Whenever power is off, this small part seals the valve of a mass flow controller: a spring of 8 N/mm presses it with 2 N on a lapped 316L rim, 1.3 mm inside and 1.7 mm outside, against oxygen with ozone at up to 3 bar absolute. It sits in the end of a moving 316L plug, in a pocket 5.00 mm in diameter and 1.7 mm deep whose edge can be folded inwards by 0.4 mm, and travels 0.25 mm with it. A second spring, of 1.3 N/mm, guides the moving parts and is flat, without force, when the valve is shut. The closing face must lie 2.00 ± 0.02 mm from the pocket's floor, at 0 to 50 °C; yearly need is 1,000.

With only 2 N to close it, the face must be softer than the steel rim, and ozone rules out many rubbers. PCTFE suits both, and is turned from bar. The rim's land is π x 1.5 x 0.2 = 0.94 mm², so the full spring force presses it at 2.1 MPa, which is low for this plastic and limits the dent it takes over time.

The body is 5.06 mm in diameter, a 0.06 mm press fit in the pocket, with a 0.3 mm chamfer at the back to lead it in. Near the front a 45° shoulder narrows it to 4.2 mm; the pocket's edge is staked over that shoulder, so the pad cannot be drawn out.

The 4.2 mm face stands 0.3 mm proud of the plug and reaches 1.25 mm beyond the rim all round, which allows for errors in centring. Its distance from the back is gauged, because 0.02 mm bends both springs and changes the closing force by 0.02 x (8 + 1.3) = 0.19 N.

The part in OpenSCAD (millimetres):

```openscad
// Pad. The closing face lies on z = 0; the back, which meets the pocket's floor, on z = PAD_H.

$fn = 96;

EDGE = 0.3;
PAD_D = 5;
PAD_TIGHT = 0.06;
PAD_H = 2;
PAD_POCKET = 1.7;
STAKE = 0.4;

d = PAD_D + PAD_TIGHT;
proud = PAD_H - PAD_POCKET;

rotate_extrude()
    polygon([
        [0, 0],
        [PAD_D / 2 - STAKE, 0],
        [PAD_D / 2 - STAKE, proud],
        [d / 2, proud + STAKE + PAD_TIGHT / 2],
        [d / 2, PAD_H - EDGE],
        [d / 2 - EDGE, PAD_H],
        [0, PAD_H]
    ]);
```
